- Third intermediate gear in a toy robot's gearbox. It takes the drive from a small pinion and passes it to the output gear.
- It turns loose on a fixed 2.0 mm steel pin between two housing towers whose faces are 6.3 mm apart. Positions below run from the first face.
- Driving pinion: 10 teeth, module 0.5, 20 degrees, profile shift +0.3, axis 10.0 mm away, from -0.55 to 2.65 mm. Reduction here: 3:1.
- Output gear: 34 teeth, module 0.6, shift -0.3, axis 13.2 mm away, from 2.85 to 5.85 mm. When the clutch slips, it slides up to 0.6 mm further from the first face. Its shaft also floats 0.15 mm either way.
- A clutch flange 10 mm across turns on the output gear's axis, from 1.05 to 2.85 mm.
- Speed 260 rpm. The clutch limits the output gear to 90 N mm.
- Greased, indoors, must be quiet. 200,000 a year.

Wheel and pinion are one acetal moulding, so no joint has to carry torque, and acetal runs on the steel pin without a bush. The bore is 2.1 mm with a chamfer at the wheel's end for threading it onto the pin.

The 3:1 step needs 30 teeth at module 0.5. A shift of -0.3 matches the driving pinion and holds the tip radius to 7.85 mm, which passes the clutch flange with 13.2 - 5 - 7.85 = 0.35 mm to spare. The wheel is 2 mm wide and stays within the driver's width.

The 13.2 mm centre distance leaves 10 teeth at module 0.6 for the pinion. Its shift of +0.3 thickens the roots, which would otherwise be deeply undercut with ten teeth. At the clutch's limit the tooth force is 90 / 10.2 = 8.8 N at the pitch circle, or 8.8 x 3 / 3.78 = 7.0 N at the pinion's tip. The output gear has then slid 0.6 mm and may have floated 0.15 mm the same way, which leaves at least 6 - 3.6 = 2.4 mm of tooth in mesh. The tip stands 1.35 mm above a root 0.9 mm thick, so the bending stress is 6 x 7.0 x 1.35 / (2.4 x 0.9 x 0.9) = 29 MPa, against a yield stress of about 65 MPa for acetal. That leaves out the notch: at sharp corners acetal cracks under repeated load, so every root of wheel and pinion has a radius of 0.1 mm. With it the notch raises the stress about 1.8 times, to 29 x 1.8 = 52 MPa, which is still below yield, and only a slipping clutch loads the teeth so hard. The mating tips stay at least 0.125 mm off the roots, so they clear the radius. The pinion is 4 mm long against a 3 mm gear, so end float costs no tooth width until the clutch slips. Overall length is 6 mm, with 0.3 mm of float.

CAD program (build123d, mm):

```python
"""Last cluster gear. z = 0 is the wheel's end face, which floats 0 to 0.3 mm from the first tower's face; z runs toward the second tower."""

import math
from build123d import *

DRAFT = 0.7
PIN_CLOSE = 2.1
MODULE = 0.5
LAST_MODULE = 0.6
PINION_TEETH = 10
WHEEL_TEETH = 30
SHIFT = 0.3
BACKLASH = 0.08
ROOT_R = 0.1  # at the teeth's roots, against cracks; the mating tips stay 0.125 off
WHEEL_W = 2
LAST_PINION_W = 4


def polar(r, angle, at=(0, 0)):
    return (at[0] + r * math.cos(math.radians(angle)), at[1] + r * math.sin(math.radians(angle)))


XY = Plane.XY


def peg(plane, at, d, start, end, draft=DRAFT):
    """A round boss or core pin, d across at its end and wider toward its start."""
    base = Plane(plane.from_local_coords((*at, start)), x_dir=plane.x_dir, z_dir=plane.z_dir * math.copysign(1, end - start))
    length = abs(end - start)
    if not draft:
        return Solid.make_cylinder(d / 2, length, base)
    return Solid.make_cone(d / 2 + length * math.tan(math.radians(draft)), d / 2, length, base)


def lead_in(plane, at, d, mouth, inward, size=0.3):
    """The chamfer at a hole's mouth."""
    return peg(plane, at, d - 0.1, mouth - inward * 0.1, mouth + inward * (size + 0.05), 45)


def gear_outline(teeth, shift, module=MODULE):
    """Involute teeth, 20 degrees; the first lies on +x."""
    pitch, pressure = module * teeth / 2, math.radians(20)
    base, tip, root = pitch * math.cos(pressure), pitch + module * (1 + shift), pitch - module * (1.25 - shift)
    thick = module * (math.pi / 2 + 2 * shift * math.tan(pressure)) - BACKLASH / 2

    def half(r):
        angle = math.acos(min(base / r, 1))
        return math.degrees(thick / 2 / pitch + math.tan(pressure) - pressure - math.tan(angle) + angle)

    foot = max(base, root)
    with BuildSketch() as sketch:
        with BuildLine():
            for k in range(teeth):
                mid = 360 * k / teeth
                for side in (-1, 1):
                    ThreePointArc(*(polar(r, mid + side * half(r)) for r in (foot, (foot + tip) / 2, tip)))
                    if root < base:
                        Line(polar(root, mid + side * half(root)), polar(base, mid + side * half(base)))
                Line(polar(tip, mid - half(tip)), polar(tip, mid + half(tip)))
                Line(polar(root, mid + half(root)), polar(root, mid + 360 / teeth - half(root)))
        make_face()
        fillet([v for v in sketch.vertices() if math.hypot(v.X, v.Y) < root + 0.01], ROOT_R)
    return sketch.face()


module = LAST_MODULE
width = LAST_PINION_W

with BuildPart() as gear:
    extrude(gear_outline(WHEEL_TEETH, -SHIFT), WHEEL_W)
    extrude(gear_outline(PINION_TEETH, SHIFT, module), WHEEL_W + width)
    Hole(PIN_CLOSE / 2)
    add(lead_in(XY, (0, 0), PIN_CLOSE, 0, 1), mode=Mode.SUBTRACT)

result = gear.part
```
